On the side of a gripper's aluminium beam we mount a round stop disc, and it needs a base to hold it off the beam. The beam's side is 90 mm high, with two lengthwise grooves 45 mm apart, placed evenly about the middle; they take M5 slot nuts. Use the middle of the side as zero. The disc sits on the base's centre with a 40 mm foot and is 64 mm across from 3 mm above that. One M6 screw through its middle reaches 13 mm into the base. A bracket begins 47 mm to one side along the beam. Expect knocks of about 200 N on the disc, and wood dust. Four per gripper make 4,000 a year.

A plain round block, 78 mm across and 16 mm thick, stays within the beam's side and 8 mm clear of the bracket. Two M5 screws, 45 mm apart, hold it to both grooves, so it can't turn. The disc covers their heads, so they go into counterbores 7 mm deep with 9 mm of material left under them.

The centre has an M6 thread right through. With 13 mm of screw in it, more than twice the diameter, plastic holds well enough for a 200 N knock, and no insert is needed.

I turn it from acetal rod. It cuts and taps cleanly, doesn't rust and needs no paint. At 4,000 a year a mould could be considered, but a thick solid disc like this would sink as it cools.

The part in build123d (millimetres):

```python
"""Disc base."""

import math
from functools import cache
from typing import NamedTuple
from build123d import *

PITCH = {3: 0.5, 4: 0.7, 5: 0.8, 6: 1, 8: 1.25, 10: 1.5, 12: 1.75, 16: 2, 20: 2.5, 24: 3}
CLEARANCE = {3: 3.4, 4: 4.5, 5: 5.5, 6: 6.6, 8: 9, 10: 11, 12: 13.5, 16: 17.5, 20: 22}  # ISO 273, medium
COUNTERBORE = {4: 8, 5: 10, 6: 11, 8: 15, 10: 17.5, 12: 20, 16: 26, 20: 40}
STOCK = 3  # machining allowance on castings
LEAD = 0.5  # lead-in chamfer


def grid(xs, ys):
    return tuple((x, y) for y in ys for x in xs)


def both(size):
    return -size, size


def steps(z, *lands):
    """The (diameter, z) outline of lands (diameter, length) that follow each other from z."""
    points = []
    for d, length in lands:
        points += [(d, z), (d, z + length)]
        z += length
    return tuple(points)


class Bolts(NamedTuple):
    """A set of screws: at lies on the joint face with z toward the heads, which bear grip above it."""
    at: Location
    spots: tuple
    m: int
    grip: float
    length: float
    sink: float = 0  # depth of the counterbore
    through: float = 0  # thickness of the tapped piece, if it is tapped right through
    fine: float = 0  # the pitch, if it isn't coarse
    lead_in: bool = False  # at the counterbore's mouth

    def moved(self, frame):
        return self._replace(at=frame * self.at)

    def places(self, *frames, lift=0):
        return [frame * self.at * Pos(x, y, self.grip + lift) for frame in frames or [Location()] for x, y in self.spots]

    @property
    def pitch(self):
        return self.fine or PITCH[self.m]

    @property
    def tap_depth(self):
        return self.through or math.ceil(self.length - self.grip + 1.5 * self.pitch)

    @property
    def drill_depth(self):
        return self.through or self.tap_depth + math.ceil(2 * self.pitch)


class Land(NamedTuple):
    """A flat machined face: at lies on it with z toward the tool."""
    at: Location
    width: float
    height: float
    depth: float = STOCK + 1
    corner: float = 9


class Machining(NamedTuple):
    faces: tuple = ()
    drilled: tuple = ()
    tapped: tuple = ()
    jigged: tuple = ()  # round recesses and tapped Bolts that are drilled in a jig


class Round(NamedTuple):
    """A turned piece: (diameter, z) outlines with z rising, and grooves (root diameter, z, width)."""
    outside: tuple
    inside: tuple = ()
    grooves: tuple = ()


BEAM_CELL = 45
DISC_BASE = Round(steps(0, (78, 16)))
DISC_BASE_BOLTS = Bolts(Location(), grid((0,), both(BEAM_CELL / 2)), 5, 9, 20, 7)
DISC_BOLT = Bolts(Pos(0, 0, 16), ((0, 0),), 6, 7, 20, through=16)
DISC_BASE_WORK = Machining((), (DISC_BASE_BOLTS,), (DISC_BOLT,))


def slab(at, width, height, corner, z0, z1, edge=0, bevel=0):
    """A block with round corners; edge rounds the rim of its top, bevel chamfers it."""
    with BuildPart() as block:
        with BuildSketch(Plane.XY.offset(z0)):
            RectangleRounded(width, height, corner) if corner else Rectangle(width, height)
        extrude(amount=z1 - z0)
        if edge:
            fillet(block.edges().group_by(Axis.Z)[-1], edge)
        if bevel:
            chamfer(block.edges().group_by(Axis.Z)[-1], bevel)
    return block.part.moved(at)


def spun(at, *corners):
    """A body of revolution about z from corners (radius, z) or (radius, z, fillet)."""
    with BuildPart() as body:
        with BuildSketch(Plane.XZ) as section:
            Polygon(*(corner[:2] for corner in corners), align=None)
            for r, z, radius in (corner for corner in corners if len(corner) > 2):
                fillet(section.vertices().sort_by_distance((r, z, 0))[0], radius)
        revolve(axis=Axis.Z)
    return body.part.moved(at)


def drill(bolts):
    hole = [(CLEARANCE[bolts.m] / 2, 0), (CLEARANCE[bolts.m] / 2, bolts.grip)]
    if bolts.sink:
        hole += [(COUNTERBORE[bolts.m] / 2, bolts.grip), (COUNTERBORE[bolts.m] / 2, bolts.grip + bolts.sink - LEAD * bolts.lead_in)]
    if bolts.lead_in:
        hole += [(COUNTERBORE[bolts.m] / 2 + LEAD, bolts.grip + bolts.sink)]
    cutter = spun(Location(), (0, 0), *hole, (0, hole[-1][1]))
    return [cutter.moved(place) for place in bolts.places(lift=-bolts.grip)]


def tap(bolts):
    major, core = bolts.m / 2, (bolts.m - bolts.pitch) / 2
    foot = [(0, -bolts.through)] if bolts.through else [(core, -bolts.tap_depth), (core, -bolts.drill_depth), (0, -bolts.drill_depth - 0.6 * core)]
    cutter = spun(Location(), (0, 0), (major, 0), (major, -bolts.tap_depth), *foot)
    return [cutter.moved(place) for place in bolts.places(lift=-bolts.grip)]


def recess(face):
    if isinstance(face, Land):
        return slab(face.at, face.width, face.height, face.corner, 0, face.depth)
    r = face.d / 2
    mouth = [(r, face.depth - LEAD), (r + LEAD, face.depth)] if face.fit else [(r, face.depth)]
    return spun(face.at, (0, -0.6 * r * face.point), (r, 0), *mouth, (0, face.depth))


def machine(work):
    """Cuts faces and seats, then holes, in the piece being built."""
    faces, tapped = ([item for item in (*work.faces, *work.tapped, *work.jigged) if isinstance(item, Bolts) == threaded] for threaded in (False, True))
    holes = [*(hole for bolts in work.drilled for hole in drill(bolts)), *(hole for bolts in tapped for hole in tap(bolts))]
    for cutters in ([recess(face) for face in faces], holes):
        if cutters:
            add(cutters, mode=Mode.SUBTRACT)


def section(shape):
    """The (radius, z) corners of a turned piece, anticlockwise, its square outer corners chamfered."""
    (_, z0), (_, z1) = shape.outside[0], shape.outside[-1]
    inside = list(shape.inside) or [(0, z0), (0, z1)]
    if inside[-1][1] < z1 - 1e-6:
        inside += [(0, inside[-1][1]), (0, z1)]
    loop = [Vector(d / 2, z) for d, z in (*shape.outside, *reversed(inside))]
    corners = []
    for before, here, after in zip(loop[-1:] + loop, loop, loop[1:] + loop[:1]):
        come, go = here - before, after - here
        if here.X and come.normalized().cross(go.normalized()).Z > 0.999 and min(come.length, go.length) > 2 * LEAD:
            corners += [here - come.normalized() * LEAD, here + go.normalized() * LEAD]
        else:
            corners.append(here)
    return [(round(p.X, 4), round(p.Y, 4)) for p in corners]


@cache
def turned(shape):
    with BuildPart() as piece:
        with BuildSketch(Plane.XZ):
            Polygon(*section(shape), align=None)
            for d, z, width in shape.grooves:
                with Locations((d / 2, z)):
                    Rectangle(10, width, align=Align.MIN, mode=Mode.SUBTRACT)
        revolve(axis=Axis.Z)
    return piece.part


blank = turned(DISC_BASE)
work = DISC_BASE_WORK

with BuildPart() as piece:
    add(blank)
    machine(work)

result = piece.part
```
